Background: a carriage trips light sensors on the side of its base with two vanes that run on separate tracks. Sensors for the inner track sit directly on the base. Those for the outer track need a support.

- The base has a T-slot along its side. A nut strip in it offers two M3 threads, 19 mm apart along the slot; slot lip 1.5 mm, strip 3 mm thick.
- The sensor's foot is 26 × 10 × 3.5 mm with two 3.4 mm holes 19 mm apart. Its body between them is 6.4 mm wide and reaches 20 mm up from the hole line.
- Its beam lies 8.5 mm from the foot's seat. The outer vane runs 16 mm from the base's side.
- The outer vane's tip is 3 mm above the slot's centre line and must dip 7 mm into the sensor.
- The inner vane's tip passes 13 mm above the slot's centre line.
- Only the sensor's few grams to carry. Indoors.
- Two per machine, 1,000 a year.

Two offsets define this block. The vane runs 16 mm out and the beam is 8.5 mm from the sensor's seat, so the block is 7.5 mm thick. For a 7 mm dip the sensor's top must be 10 mm above the slot's line, which puts its screws 10 mm below that line. The inner vane then passes 3 mm above the sensor.

That makes a plain rectangle, 26 × 20 × 7.5 mm. I saw it from 20 × 8 mm 6061 flat bar, as 7.5 mm is no stock thickness, mill 0.5 mm off one face, then drill and tap it in a jig; it needs no other milling. One row has 3.4 mm holes for the screws into the T-slot, the other M3 threads for the sensor, both 19 mm apart. The sensor's narrow body stands between the heads of the slot screws, so these can be reached with it fitted. An M3 × 12 screw just fills block, lip and nut strip: 7.5 + 1.5 + 3 mm.

The model, in FreeCAD:

```python
"""Sensor bracket. z = 0 lies against the base's side and z points away from it; y points up, with the T-slot's centre line at y = 5."""

import FreeCAD as App
import Part
from FreeCAD import Vector

STRIP_L = 26
STRIP_PITCH = 19
SENSOR_EAR_W = 10
RISER_H = 7.5
RISER_SETBACK = 10
CLEARANCE = {3: 3.4, 4: 4.5, 5: 5.5, 6: 6.6}
BOTH = (-1, 1)


def pair_holes(d, height, y=0):
    return [Part.makeCylinder(d / 2, height, Vector(side * STRIP_PITCH / 2, y, 0)) for side in BOTH]


def riser_holes():
    slot = pair_holes(CLEARANCE[3], RISER_H, RISER_SETBACK / 2)
    sensor = pair_holes(3, RISER_H, -RISER_SETBACK / 2)  # tapped M3
    return slot + sensor


width = SENSOR_EAR_W + RISER_SETBACK
part = Part.makeBox(STRIP_L, width, RISER_H, Vector(-STRIP_L / 2, -width / 2, 0))
part = part.cut(riser_holes())

result = part
Part.show(result)
```
